A vacuum switch lies in a pocket on a gripper's head, its air port pushed into a seat at the far end. This part holds it there from the plug end. Origin: the plug's axis at the switch's end face; x points outward, y across the switch, z out of its face.

- Switch: 17.6 mm wide, from z = −7.5 to 9.
- Plug: a collar 9 mm across up to x = 4.5, then an M8 thread that a cable nut must reach freely.
- A 9 × 1.5 O-ring sits on the collar against the switch; squeezed, it should push the switch home with about 45 N.
- Head: a flat face at x = 0 below z = −8, with an M3 insert at y = −3, z = −13.
- A round barrel of radius 17.5 mm runs along x, its axis at y = 16.8, z = −24.9.
- One screw, reached from outside; 250 a year.

The O-ring can be spring and clamp at once, if the part pushes it both inward and along the plug. I therefore open the plug's hole towards the switch with a 45° cone. It traps the ring in the corner between collar and end face and squeezes it as the screw goes home. Beyond the cone the hole is 9.5 mm, so the collar can't lift out of the pocket.

The plate ends at x = 4.5, flush with the collar, and the cable's nut finds its whole thread free. Over the switch's end it stands back by 0.5 mm, so the force goes through the rubber and not through printed faces.

An M3 screw clamps 3.5 mm of plastic, its head seated in a counterbore 6.2 mm across and 1 mm deep. An arm 3.1 mm thick runs back along one side of the switch, and a round cut clears the barrel by 0.25 mm. All this prints in one piece of nylon powder, without tooling.

The part in CadQuery (millimetres):

```python
"""Switch retainer. The origin lies on the plug's axis, 34 mm inside the switch's end face: x here is the brief's x + 34, y and z are the same."""

import cadquery as cq

JET_Y, JET_Z = 20, 98.5  # the barrel's axis in the gripper's own frame, at y = -JET_Y
BARREL_R, HEAD_RIGHT = 17.5, 44
LOBE_Y, LOBE_Z = 50, 99  # the switch's axis in that same frame, at y = -LOBE_Y
SWITCH_TILT = 35
SWITCH_X = (-31, 34)
SWITCH_WIDTH = 17.6
BACK_Z = -7.5
PLUG_COLLAR = (9, 4.5)
RETAINER_END = SWITCH_X[1] + PLUG_COLLAR[1]
RETAINER_FACE, RETAINER_PLAN = 7, [(24.5, 9), (24.5, 12.4), (36.3, 12.4), (RETAINER_END, 8), (RETAINER_END, -9.3), (34, -9.3), (34, 9)]
RETAINER_GLAND = 2.1  # legs of the corner in which it squeezes an O-ring by 18%: 45 N hold the switch against the head at its far end, and the plug end down
RETAINER_BACK, RETAINER_SCREW, RETAINER_GRIP = -17.5, (-3, -13), 3.5
PLAY = 0.25
SWITCH_PLAY = 0.5
SWITCH = cq.Location((0, -LOBE_Y, LOBE_Z), (1, 0, 0), 90 - SWITCH_TILT)


retainer = (
    cq.Workplane("XY", origin=(0, 0, RETAINER_BACK))
    .polyline(RETAINER_PLAN)
    .close()
    .extrude(RETAINER_FACE - RETAINER_BACK)
    .edges("|Z")
    .filter(lambda e: e.Center().x > SWITCH_X[1] + 1 or e.Center().y > RETAINER_PLAN[0][1] + 1)
    .fillet(1.5)
)

# Room for the switch's end, and for the body's seat and barrel
switch_end = cq.Workplane("XY", origin=(SWITCH_X[1] + SWITCH_PLAY - 10, 0, BACK_Z - SWITCH_PLAY + 10)).box(
    20, SWITCH_WIDTH + 2 * SWITCH_PLAY, 20
)
seat = cq.Workplane("XY", origin=(SWITCH_X[1] - 10, 0, BACK_Z - 10)).box(20, 40, 20)
barrel_axis = (SWITCH.inverse * cq.Location((0, -JET_Y, JET_Z))).toTuple()[0]
barrel = cq.Workplane("YZ", origin=barrel_axis).circle(BARREL_R + PLAY).extrude(HEAD_RIGHT)
retainer = retainer.cut(switch_end).cut(seat).cut(barrel)

# The plug's opening with the O-ring's cone, and the screw's counterbore
r = PLUG_COLLAR[0] / 2
opening = (
    cq.Workplane("XY", origin=(SWITCH_X[1], 0, 0))
    .polyline([(0, 0), (0, r + RETAINER_GLAND), (RETAINER_GLAND - PLAY, r + PLAY), (10, r + PLAY), (10, 0)])
    .close()
    .revolve(360, (0, 0), (1, 0))
)
retainer = (
    retainer.cut(opening)
    .copyWorkplane(cq.Workplane("YZ", origin=(RETAINER_END, 0, 0)))
    .pushPoints([RETAINER_SCREW])
    .cboreHole(2 * 1.7, 2 * 3.1, PLUG_COLLAR[1] - RETAINER_GRIP)
)

result = retainer
```
